A servo's angle sensor has to follow the output gear without lost motion, yet must not feel that gear's 0.15 mm of end float or its small sideways shifts, and this part links the two. It sits in a pocket in the gear, 3.2 x 4.2 mm with 0.5 mm corners and 3.6 mm deep, and takes the sensor's 2.5 mm shaft, whose flats are 1.6 mm apart and reach 1.7 mm into the pocket from its mouth; a fixed spigot ends 0.2 mm outside the mouth. The torque is only the sensor's friction, at up to 375 degrees a second, and 100,000 are needed a year.

No lost motion together with freedom to slide points to a spring fork: tight in the gear, sprung on the flats. Acetal is springy and slides well on metal, and it moulds at this size.

The back, 1.3 mm thick, is 0.06 mm larger than the pocket each way and stays put by its press. Two jaws, 0.8 mm thick and 2.8 mm wide, reach to the mouth with 0.4 mm behind each to flex. Their pads stand 1.54 mm apart, so the flats open each jaw by 0.03 mm. As a beam 1.85 mm long, that is under 5 N a jaw, light enough for the shaft to slide along and across. Chamfers lead the shaft in, and it stops 0.6 mm short of the root of the fork.

A groove 0.5 mm deep across the back takes the gate, so its stub cannot hold the key off the pocket floor.

CAD program (CadQuery, mm):

```python
"""Drive key."""

import cadquery as cq

EDGE_R = 0.2
LEAD_IN = 0.3
KEY_SIZE, KEY_R, KEY_L, KEY_BACK, KEY_PRESS = (3.2, 4.2), 0.5, 3.6, 1.3, 0.06  # its back is tight in the gear
GATE_GROOVE_W, GATE_GROOVE_DEPTH = 1.8, 0.5  # keeps the gate's vestige under the face that the key seats on
JAW_W, JAW_T, JAW_GAP, JAW_PAD, JAW_PINCH = 2.8, 0.8, 1.8, 0.3, 0.03  # its jaws are sprung on the flats of the potentiometer
POT_FLATS = 1.6


def make_drive_key():
    """A spring fork. It turns the potentiometer without lost motion, but slides along and across the flats"""
    root, inner, pad = KEY_L - KEY_BACK, JAW_GAP / 2, POT_FLATS / 2 - JAW_PINCH
    key = (
        cq.Workplane("XY", origin=(0, 0, root))
        .rect(KEY_SIZE[0] + KEY_PRESS, KEY_SIZE[1] + KEY_PRESS)
        .extrude(KEY_BACK)
        .edges("|Z")
        .fillet(KEY_R)
        .faces(">Z")
        .edges()
        .chamfer(EDGE_R)
    )
    groove = (
        cq.Workplane("XY", origin=(0, 0, KEY_L))
        .rect(KEY_SIZE[0] + KEY_PRESS, GATE_GROOVE_W)
        .extrude(-GATE_GROOVE_DEPTH)
    )
    jaw = (
        cq.Workplane("YZ")
        .polyline([(inner + JAW_T, root), (inner + JAW_T, 0), (pad + LEAD_IN, 0), (pad, LEAD_IN),
                   (pad, LEAD_IN + JAW_PAD), (inner, LEAD_IN + 2 * JAW_PAD), (inner, root)])
        .close()
        .extrude(JAW_W / 2, both=True)
    )
    return key.cut(groove).union(jaw).union(jaw.mirror("XZ"))


result = make_drive_key()
```
